Please design the housing for the bearings at the foot of a vertical ball screw that lifts a robot's arm.

It holds four angular-contact bearings, 30 x 62 x 16 mm, stacked 64 mm high. Datum is the stack's top. The housing sits in a 20 mm steel plate with a 78 mm bore; the plate's seat, a spot face of 118 mm, lies 45 mm below datum. A lid of 114 mm diameter closes the top and must grip the outer rings. Six M8 screws on a 94 mm circle pass through lid and housing into the plate.

The inner rings are 47 mm across. A 45 mm locknut turns directly under them, and a pulley begins 85 mm below datum. The screw pulls up with 55 kN at most, against the lid, and pushes down with up to 40 kN. In a crash, once, a stop on the lid presses it down with 85 kN. We build 300 a year.

Everything here is round and concentric, so I turn it from hollow C45 bar and then drill the six holes.

The bearing bore is 62 mm and ends on a floor 64 mm below datum. The rim stops 0.5 mm below datum, so the stack stands proud and the lid nips the outer rings before it meets the housing. A 1 mm chamfer leads the bearings in.

Outside, a 114 mm body matches the lid and rests on the plate's seat. Below it a 77.96 mm spigot, 27 mm long, centres the housing in the 78 mm bore.

The floor is 8 mm thick with a 53 mm hole, which clears both the inner rings and the locknut and still supports the outer ring. The lid rests on the outer rings alone, so the screws load the floor too: six of class 8.8, tightened to about 18 kN each, press on it with 108 kN. A crash adds up to 85 kN, which makes 193 kN. The floor then shears over π x 62 x 8 = 1,560 mm², at 124 MPa. It also bends, as the rings bear about 2.25 mm inside the bore's wall: 193,000 x 2.25 / (π x 62 x 8² / 6) = 209 MPa. Normalised C45 yields near 300 MPa, so the floor stands a crash. A 6 mm floor would bend at 370 MPa and take a set. The floor ends 72 mm below datum, 13 mm clear of the pulley. The upward pull goes through the lid into the screws, 9 kN each, and only eases their clamp on the floor.

The part in OpenSCAD (millimetres):

```openscad
// Lift housing.

$fn = 180;

eps = 0.01;

SPOT = 1;
// three of the lift's four bearings share the arm's weight
THRUST_W = 16;
THRUST_ROWS = [2, 4];
THRUST_SUNK = 20;
LID_NIP = 0.5;
HOUSING_D = 78;
HOUSING_FLANGE = 114;
HOUSING_PCD = 94;
FLOOR_T = 8;  // bears the screws' clamp and a crash together

function polar(length, angle) = [length * cos(angle), length * sin(angle)];

function circle_of(pcd, count, first = 0) =
    [for (k = [0 : count - 1]) polar(pcd / 2, first + 360 * k / count)];

HOUSING_HOLES = circle_of(HOUSING_PCD, 6);

// Holes down from the plane z = 0.
module drill(points, d, depth) {
    for (p = points)
        translate([p[0], p[1], -depth])
            cylinder(d = d, h = depth);
}

// Revolves a profile of [diameter, z] about z.
module turned(points) {
    rotate_extrude()
        polygon([for (p = points) [p[0] / 2, p[1]]]);
}

rows = THRUST_ROWS[1];

body = HOUSING_D - 0.04;
floor_z = -rows * THRUST_W;
seat = floor_z + THRUST_SUNK - SPOT;

difference() {
    turned([
        [64, -LID_NIP],
        [HOUSING_FLANGE, -LID_NIP],
        [HOUSING_FLANGE, seat],
        [body, seat],
        [body, floor_z - FLOOR_T + 1],
        [body - 2, floor_z - FLOOR_T],
        [53, floor_z - FLOOR_T],
        [53, floor_z],
        [62, floor_z],
        [62, -LID_NIP - 1]
    ]);
    drill(HOUSING_HOLES, 9, -seat + eps);
}
```
